A heater's barrel, 206 mm across, lies above a flat steel deck, its axis 159 mm up. We need the support near its middle, which also closes one end of the electrics box below the barrel. Most of the barrel's weight rests here: about 100 N, and twice that over thresholds.

Measure along the barrel from the support's outer face, heights from the deck.
- Deck: 1 mm steel, flat over 200 mm of width.
- Barrel: two 4.2 mm tapping screws from inside, 35 degrees either side of straight down, 9 mm in from the outer face.
- Side covers: inner faces 94 mm either side of the middle, with 4.2 mm tapping screws at heights 11 and 78, also 9 mm in. Their top lips leave 87 mm of height.

The deck will be powder coated with this part on it. Make 20,000 a year.

One folded sheet can do all of this: a web across the box, with a flange for each neighbour. I use 1.5 mm DC01 steel from a progressive die. It takes tapping screws directly in 3.2 mm pilots, so there are no loose nuts.

The web is cut to the barrel's 103 mm radius. Two tabs, 22 mm wide, fold square to the radius at 35 degrees each side, so the barrel's screws pull straight. Relief cuts, 3 mm wide, separate the sides of the tabs' bends from the web.

Side flanges 78 mm long meet the covers at 94 mm from the middle, and their holes sit 9 mm in from the outer face. The top edge is at 86 mm, 1 mm under the covers' lips.

A foot 172 mm wide turns inward on the deck for spot welds. All bends have an inner radius of one thickness.

CAD program (FreeCAD, mm):

```python
"""Front saddle.

The origin is on the barrel's axis, at the outer face. Y points up, with the deck at y = -159, and z points into the box.
AXIS_Z, SEAM_Z and DECK_Z are heights above the floor.
"""

import FreeCAD as App
import Part
from FreeCAD import Vector

AXIS_Z = 377
BARREL_R = 103
PILOT = 3.2
SEAM_Z = 158
DECK_H = 60
DECK_Z = SEAM_Z + DECK_H
BOX_Y = 95
BOX_H = 88
BOX_T = 1
BOX_SCREW_IN, BOX_SCREW_YS = 9, (11, 78)
SADDLE_T, SADDLE_TAB, SADDLE_ANGLES = 1.5, 22, (235, 305)

ORIGIN, X, Z = Vector(0, 0, 0), Vector(1, 0, 0), Vector(0, 0, 1)


def flange(leg, root, t):
    """A bend of width root on the x axis, of inner radius t, and the leg standing up beyond it."""
    profile = Part.makePolygon([
        Vector(-root / 2, 0, 0),
        Vector(root / 2, 0, 0),
        Vector(root / 2, 0, t),
        Vector(-root / 2, 0, t),
        Vector(-root / 2, 0, 0),
    ])
    fold = Part.Face(profile).revolve(Vector(0, 0, 2 * t), X, 90)
    return fold.fuse(leg.translated(Vector(0, 2 * t, 2 * t)))


def lug(width, length, t, holes=()):
    """A flange's leg with rounded outer corners and screw pilots."""
    leg = Part.makeBox(width, t, length, Vector(-width / 2, -t, 0))
    corners = [
        e for e in leg.Edges
        if e.CenterOfMass.z > length - 0.01 and abs(e.CenterOfMass.x) > width / 2 - 0.01
    ]
    leg = leg.makeFillet(3, corners)
    for x, z in holes:
        leg = leg.cut(Part.makeCylinder(PILOT / 2, t, Vector(x, -t, z), Vector(0, 1, 0)))
    return leg


t, deck, half = SADDLE_T, DECK_Z - AXIS_Z, BOX_Y - BOX_T - 2 * SADDLE_T
top, hole_y = deck + BOX_H - 2 * BOX_T, BOX_SCREW_IN - 2 * t
side_y, side_l = top - 40, 78

saddle = Part.makeBox(2 * half, top - deck - 2 * t, t, Vector(-half, deck + 2 * t, 0))
saddle = saddle.cut(Part.makeCylinder(BARREL_R, t))

notch = Part.makeBox(
    6 + 4 * t, SADDLE_TAB + 6, t, Vector(BARREL_R - 6 - 2 * t, -(SADDLE_TAB + 6) / 2, 0)
)
for a in SADDLE_ANGLES:
    saddle = saddle.cut(notch.rotated(ORIGIN, Z, a))

tab = flange(lug(SADDLE_TAB, 15, t, [(0, hole_y)]), SADDLE_TAB, t).translated(Vector(0, -BARREL_R - 2 * t, 0))
for a in SADDLE_ANGLES:
    saddle = saddle.fuse(tab.rotated(ORIGIN, Z, a + 90))

saddle = saddle.fuse(
    flange(lug(2 * half - 10, 14, t), 2 * half - 10, t)
    .rotated(ORIGIN, Z, 180)
    .translated(Vector(0, deck + 2 * t, 0))
)

for side in (-1, 1):
    holes = [(side * (side_y - deck - y), hole_y) for y in BOX_SCREW_YS]
    saddle = saddle.fuse(
        flange(lug(side_l, 15, t, holes), side_l, t)
        .rotated(ORIGIN, Z, -90 * side)
        .translated(Vector(side * half, side_y, 0))
    )

result = saddle.removeSplitter()
Part.show(result)
```
